In a robot's forearm joint, a 24 mm torch cable and a 13 mm bundle of leads pass through a hollow drive that spins at up to 2,500 rpm. We need a guard that keeps them off it.

Measure along the joint's axis, backward from a shoulder in the forearm. From 0 to 10 mm the forearm has a seat of 55.2 mm bore, and the guard is fixed there and turns with it. From 10 to 210 mm it passes through the drive's 58 mm bore without touching. From 232 to 243 mm a fixed plastic bush of 55.4 mm bore supports the free end, and it ends in a shoulder at 243. The forearm turns ±190° relative to the bush. Both shoulders have a 51 mm hole.

The torch cable runs on the axis, and the bundle beside it reaches 25.3 mm out. The cables rub and shift as the joint moves. We build 800 robots a year, with one guard in each.

Cables that reach 25.3 mm from the axis need more than 50.6 mm of bore, and the spinning drive begins at 29 mm radius. A plain tube of 55 mm outside and 51 inside fits between. It leaves 1.5 mm to the drive all round, and its bore runs flush with the 51 mm holes at both ends, so there is no step to catch a jacket.

The outside diameter leaves 0.1 mm a side in the forearm's seat for retaining compound, and 0.2 mm a side in the bush, where it must turn. With its 0.1 mm a side, the 10 mm seat alone could let the free end lean by over 4 mm, so that end is held central until the compound has set. At 242.5 mm long it stops 0.5 mm short of the bush's shoulder, so it can't jam between the two.

Drawn 6061 tube needs only sawing to length. Even held by the forearm alone, its free end moves by less than 0.01 mm under a 50 N push from the cables at mid-span, so the 2 mm wall is ample. Turning it from solid would waste most of the bar. The ends are deburred to spare the cables.

CAD program (build123d, mm):

```python
"""Bore liner. z runs forward along the joint's axis, and the forearm's shoulder is at z = 259."""

from build123d import *

LINER_D, LINER_BORE, LINER_X = 55, 51, (16.5, 259)

with BuildPart() as liner:  # keeps the cables off the fast drive tube
    with BuildSketch(Plane.XY.offset(LINER_X[0])):
        Circle(LINER_D / 2)
        Circle(LINER_BORE / 2, mode=Mode.SUBTRACT)
    extrude(amount=LINER_X[1] - LINER_X[0])

result = liner.part
```
